Close the gear pocket on the side of a robot's wrist fork. Take the first gear's axis as datum, x toward the tool.

The pocket runs from x = −49 to 137 mm and is 98 mm wide with round ends. The land round it reaches x = −62 to 142 mm and ±62 mm. Two gears turn inside, 92 mm over their tips, at x = 0 and 88. Their shaft ends stop 3 mm below the cover. A 1 mm rubber gasket lies on the land.

The pocket is filled with grease from outside and needs an inlet and an outlet for R 1/8 taper plugs, 8 mm long. A steel plate for the hose pack is bolted over the tool end and shares the cover's screws there. Expect spatter, and keep it light. 400 a year.

The plug sets the thickness. An R 1/8 plug is 8 mm long, so a 9.53 mm plate takes its whole thread without a boss and keeps it off the gears. The same thickness presses the gasket evenly and stands up to the hose plate's pull.

6061-T6 plate keeps weight off the wrist. The flat outline, 203 × 122 mm, follows the land and is laser-cut; holes and threads are then made in a jig.

Five M5 screws go round the pocket: one at the rear end and a pair beside each gear. The pair at x = 88 also holds the hose plate.

Both grease ports lie at x = 44, 38 mm to either side. That is 58 mm from each gear's axis, against a tip radius of 46 mm, so they open into the free space between the gears.

CAD program (build123d, mm):

```python
"""Gear cover. The first gear's axis is the y axis; the inner face lies at y = -98, and the outside looks toward -y."""

import math
from collections import namedtuple
from functools import cache
from build123d import *

Feature = namedtuple("Feature", "kind side face spots size depth")
PIPE = 9.73  # Rp 1/8 of ISO 7-1, for taper plugs and fittings
PITCH = {3: 0.5, 4: 0.7, 5: 0.8, 6: 1, 8: 1.25, PIPE: 0.907, 10: 1.5, 12: 1.75, 14: 1.5, 16: 2, 20: 2.5}  # ISO 261; M14x1.5 is the port thread of ISO 6149
TAP_DRILL = {3: 2.5, 4: 3.3, 5: 4.2, 6: 5, 8: 6.8, PIPE: 8.8, 10: 8.5, 12: 10.2, 14: 12.5, 16: 14, 20: 17.5}
CLEARANCE = {3: 3.4, 4: 4.5, 5: 5.5, 6: 6.6, 8: 9, 10: 11, 12: 13.5, 16: 17.5, 20: 22}  # ISO 273


def drilled(side, face, spots, d, depth):
    return Feature("drill", side, face, spots, d, depth)


def clear(side, face, spots, thread, depth):
    """Clearance holes, from the face that the screws' heads bear on."""
    return drilled(side, face, spots, CLEARANCE[thread], depth)


def tapped(side, face, spots, thread, depth, through=False):
    return Feature("tap through" if through else "tap", side, face, spots, thread, depth)


def reamer_drill(d):
    """The stock drill that goes before a reamer."""
    return round(d - (0.2 if d <= 13 else 0.5), 1)


def sign(side):
    return 1 if side[0] == "+" else -1


def grid(us, vs):
    return [(u, v) for u in us for v in vs]


def box(u0, u1, v0, v1, r=0):
    return [(u0, v0, r), (u1, v0, r), (u1, v1, r), (u0, v1, r)]


LEAD_IN = 0.5
SEAL_LEAD = 1, 1 / math.tan(math.radians(30))  # where an O-ring or a lip passes: a side, and along the axis
PRESS = 0.02
REAMER_LEAD = 1.5  # a reamed hole is drilled so much deeper
Key = namedtuple("Key", "width height length depth")  # DIN 6885 A
SMALL_KEY = Key(3, 3, 8, 1.8)
Gear = namedtuple("Gear", "module count teeth steps bores key screw")
YOKE_GEAR = Gear(2, 44, (80, 94), [(0, 77), (16.5, 80), (92, 94)], [(10 - PRESS, 94)], SMALL_KEY, None)


def centres(a, b):
    return a.module * (a.count + b.count) / 2


IDLER = (centres(YOKE_GEAR, YOKE_GEAR), 0)
COVER_FACE = -98
GEAR_COVER, GEAR_COVER_T = box(-61, 142, -61, 61, 58), 9.53
GEAR_COVER_HOLES = clear("-Y", COVER_FACE - GEAR_COVER_T, [(-55, 0), *grid((0, IDLER[0]), (-55, 55))], 5, GEAR_COVER_T)
GEAR_COVER_PORTS = tapped("-Y", GEAR_COVER_HOLES.face, grid([IDLER[0] / 2], (-38, 38)), PIPE, GEAR_COVER_T, True)
TAPER = 0.1
AXES = {"X": Vector(1, 0, 0), "Y": Vector(0, 1, 0), "Z": Vector(0, 0, 1)}
CUT = Mode.SUBTRACT


def way(side):
    return AXES[side[1]] * sign(side)


def plane(axis, level):
    return {"X": Plane.YZ.offset(level), "Y": Plane.XZ.offset(-level), "Z": Plane.XY.offset(level)}[axis]


def spot_at(side, level, spot):
    return plane(side[-1], level).from_local_coords((*spot, 0))


def rounded(corners, closed=True):
    """Each corner (u, v, radius) as its point, or as start, middle and end of its arc."""
    points, out = [Vector(*c[:2]) for c in corners], []
    for k, (corner, p) in enumerate(zip(corners, points)):
        if len(corner) < 3 or not corner[2] or not closed and k in (0, len(points) - 1):
            out.append([p])
            continue
        a, b = (points[k - 1] - p).normalized(), (points[(k + 1) % len(points)] - p).normalized()
        half, r = math.radians(a.get_angle(b)) / 2, corner[2]
        out.append([p + a * (r / math.tan(half)), p + (a + b).normalized() * (r / math.sin(half) - r), p + b * (r / math.tan(half))])
    return out


def outline(corners):
    """A sketch from its corners (u, v) or (u, v, radius)."""
    turn = sum(a[0] * b[1] - b[0] * a[1] for a, b in zip(corners, corners[1:] + corners[:1]))
    spans = rounded(corners if turn > 0 else corners[::-1])
    edges = []
    for span, following in zip(spans, spans[1:] + spans[:1]):
        if len(span) == 3:
            edges.append(Edge.make_three_point_arc(*span))
        if (span[-1] - following[0]).length > 1e-6:
            edges.append(Edge.make_line(span[-1], following[0]))
    return Face(Wire(edges))


def pad(shape, axis, start, end, mode=Mode.ADD):
    """Extrudes a sketch, or an outline given by its corners, between two levels."""
    sketch = outline(shape) if isinstance(shape, list) else shape
    extrude(plane(axis, min(start, end)) * sketch, abs(end - start), dir=AXES[axis], mode=mode)


def turned(profile, axis="Z", mode=Mode.ADD):
    """Revolves corners (radius, level) about an axis through the origin."""
    across = AXES["Y" if axis == "X" else "X"]
    revolve(Plane((0, 0, 0), x_dir=across, z_dir=across.cross(AXES[axis])) * outline(profile), Axis((0, 0, 0), AXES[axis]), mode=mode)


@cache
def cutter(kind, d, depth):
    """What a round feature takes away, from z = 0 downward."""
    if kind in ("spigot", "collar", "groove"):
        profile = box(d[0] / 2, d[1] / 2, -depth, 0)
    elif kind == "tap":
        core, floor = TAP_DRILL[d] / 2, depth + 2 * PITCH[d]
        profile = [(0, 0), (d / 2, 0), (d / 2, -depth), (core, -depth), (core, -floor), (0, -floor - core * math.tan(math.radians(20)))]
    elif kind == "ream":
        core, floor = reamer_drill(d) / 2, depth + REAMER_LEAD
        profile = [(0, 0), (d / 2, 0), (d / 2, -depth), (core, -depth), (core, -floor), (0, -floor - core * math.tan(math.radians(20)))]
    elif kind == "socket":
        profile = [(0, 0), (d[0] / 2, 0), (d[1] / 2, (d[1] - d[0]) / TAPER), (d[1] / 2, -depth), (0, -depth)]
    elif kind in ("seat", "gland"):
        wide, deep = SEAL_LEAD if kind == "gland" else (LEAD_IN, LEAD_IN)
        profile = [(0, 0), (d / 2 + wide, 0), (d / 2, -deep), (d / 2, -depth), (0, -depth)]
    else:
        profile = box(0, d / 2, -depth, 0)
    with BuildPart() as tool:
        turned(profile)
    return tool.part


def machine(*features):
    holes = []
    for f in features:
        if f.kind in ("face", "pocket"):
            pad(f.size, f.side[1], f.face, f.face - sign(f.side) * f.depth, CUT)
        else:
            holes += [Plane(spot_at(f.side, f.face, spot), z_dir=way(f.side)) * cutter(f.kind, f.size, f.depth) for spot in f.spots]
    if holes:
        add(holes, mode=CUT)


def flat_plate(corners, holes, *more):
    """A plate as thick as its screw holes are deep."""
    with BuildPart() as plate:
        pad(corners, holes.side[1], holes.face, holes.face - sign(holes.side) * holes.depth)
        machine(holes, *more)
    return plate.part


result = flat_plate(GEAR_COVER, GEAR_COVER_HOLES, GEAR_COVER_PORTS)
```
